- Two posts stand at the front corners of a square air filter. A hold-down bar is tightened onto them by hand, and presses the filter onto its gasket.
- Datum: the steel deck on which post and gasket stand.
- The filter is 96 mm high. Its sponge gasket, 10 mm free, must end up 7 mm thick every time, however hard the nut is turned.
- The bar lies level with the filter's top. It is 3 mm thick, with a 9 mm hole on the post's axis, and is held by an M8 wing nut 10.4 mm high.
- The filter slides in past the post, 27 mm from its axis. A guide plate's tip is 19 mm away.
- Pull on each post: about 0.9 kN. That is a quarter of the gasket's estimated 1.9 kN and of the 1.6 kN with which 5 kPa lifts a clogged filter.
- Clean, slightly oily air. 480 a year.

A hand can't judge 3 mm of squeeze, so the post has a shoulder that stops the bar. It stands 103 mm above the deck: 96 for the filter and 7 for the squeezed gasket. Further turning only clamps the bar.

The body is 20 mm round. That gives the bar a broad seat round its 9 mm hole, and leaves 17 mm beside the passing filter.

Above the shoulder is an M8 stud, 16 mm long, enough for the 3 mm bar and the whole nut. A relief groove 2.5 mm wide lets the thread run out. It is narrower than the bar is thick, so the nut can always pull the bar right down. At its 6 mm core the pull of 0.9 kN makes 900 / 28 = 32 N/mm².

Shoulder, groove and thread are all round one axis, so the post is turned from bright S235 bar. The steel welds readily to the deck. It is painted there with its thread masked, because paint would jam the wing nut.

CAD program (CadQuery, mm):

```python
"""Filter post. Its shoulder sets the squeeze of the afterfilter's gasket."""

import cadquery as cq

SEAL_GAP = 7
M8 = 8
CHAMFER = 1
PILLAR_D, PILLAR_STUD, RELIEF_D, RELIEF_W = 20, 16, 6, 2.5  # turned posts for wing nuts
FINAL_H = 96
FILTER_POST_H = SEAL_GAP + FINAL_H

height = FILTER_POST_H

post = (
    cq.Workplane("XY")
    .circle(PILLAR_D / 2)
    .extrude(height)
    .faces(">Z")
    .workplane()
    .circle(RELIEF_D / 2)
    .extrude(RELIEF_W)
    .faces(">Z")
    .workplane()
    .circle(M8 / 2)
    .extrude(PILLAR_STUD - RELIEF_W)
    .faces(">Z")
    .edges()
    .chamfer(CHAMFER)
)

result = post
```
